When someone charges our toy car they pull a connector down out of the battery bay, and the tug must not reach the circuit board. Please design the piece that holds the two supply leads where they pass through the bay's roof.

The roof is 1.6 mm thick. Its opening is 6.4 × 11.6 mm with 1.5 mm corners and a 0.4 mm chamfer round its upper edge, large because the connector has to go through it first. From the opening's centre, with y along its length, the leads pass at x ±1.4 and y −3.4 mm. Each is 1.4 mm across and already has its connectors on, so it can't be threaded through a closed hole. The piece goes in from above, where a circuit board lies 5.6 mm over the roof; the board's edge is at y −1.4 mm, so the leads rise beside it. The pull is by hand, downward, in a dry place. We need 50,000 a year.

The leads arrive with their connectors on, so the piece must open sideways. I mould it in TPE, which can be spread by hand and squeezed into the opening. Each 1.4 mm lead hole has a 1 mm slit out to the nearest long side; the lead is pressed in through it, and the slit is too narrow for the lead to fall out.

The body is 6.8 × 12 mm, 0.2 mm larger than the opening on every side. That squeeze holds it in the roof and presses the slits toward the leads. A chamfer at the lower end starts it in.

The pull comes from below, so the head sits above. It overhangs the opening by 0.8 mm all round, of which 0.4 mm bears on the roof beyond the chamfer, and is 2.4 mm high, well under the board. A downward pull on the piece then seats the head harder instead of drawing it out.

The piece alone would let a tug slide the leads through and reach the board: the holes are as wide as the leads, and the squeeze alone (6% in TPE of about 5 MPa, so 0.3 MPa on some 5 mm² of each lead, with a friction of 0.5) holds under 1 N, where a hand pulls with 10 N or more. So I add a bought nylon cable tie, 2.5 mm wide, pulled tight round both leads close above the head, with its lock away from the board and a little slack in the leads beyond it. Drawn to 20 N, its band wraps half of each lead and presses on it with π × 20 = 63 N, which at a friction of 0.3 grips each lead with about 19 N. The tie can't follow the leads through their holes, so the head takes the tug. The band, 1.1 mm thick, reaches y −1.6 mm and clears the board's edge by 0.2 mm; it goes on before the board does. The model below is of the moulded piece only.

The model, in CadQuery:

```python
"""Lead grommet. Squeezed into the bay's roof, it guides both supply leads, which go in by slits; a bought cable tie round them, close above its head, takes a pull"""

from math import radians, tan
import cadquery as cq

WALL = 1.6
DRAFT = 1
LEAD_IN = 0.4
BAY_CORNER = 1.5
LEAD_HOLE_Y = -20.6
LEAD_HOLE = (6.4, 11.6)
RISER_Y, RISER_PITCH = -24, 2.8  # where the two supply leads leave the bay
GROMMET_BRIM, GROMMET_HEAD, GROMMET_SQUEEZE, GROMMET_SLIT = 0.8, 2.4, 0.2, 1
WIRE_D = 1.4  # thin-walled 22 AWG


def lean(height, angle):
    """How far a drafted face moves over its height."""
    return abs(height) * tan(radians(angle))


def pad(length, width, corner, start, end, draft=DRAFT):
    """A rounded block of that size at start that narrows toward end; a negative draft widens it."""
    sections = []
    for z, less in ((start, 0), (end, lean(end - start, draft))):
        section = (
            cq.Sketch()
            .rect(length - 2 * less, width - 2 * less)
            .vertices()
            .fillet(max(corner - less, 0.2))
            .reset()
        )
        sections.append(section.moved(cq.Location(cq.Vector(0, 0, z))))
    return cq.Workplane("XY").placeSketch(*sections).loft(ruled=True)


head, plug = (
    pad(LEAD_HOLE[0] + 2 * more, LEAD_HOLE[1] + 2 * more, BAY_CORNER + more, 0, end)
    for more, end in ((GROMMET_BRIM, GROMMET_HEAD), (GROMMET_SQUEEZE, -WALL))
)
grommet = head.union(plug).faces("<Z").edges().chamfer(LEAD_IN)

risers = cq.Workplane("XY", origin=(0, RISER_Y - LEAD_HOLE_Y, -WALL))
leads = (
    risers.rarray(RISER_PITCH, 1, 2, 1)
    .circle(WIRE_D / 2)
    .extrude(WALL + GROMMET_HEAD)
)
slits = (
    cq.Workplane("XY", origin=(0, RISER_Y - LEAD_HOLE_Y, -WALL))
    .rarray(RISER_PITCH + LEAD_HOLE[0], 1, 2, 1)
    .rect(LEAD_HOLE[0], GROMMET_SLIT)
    .extrude(WALL + GROMMET_HEAD)
)

result = grommet.cut(leads.union(slits))
```
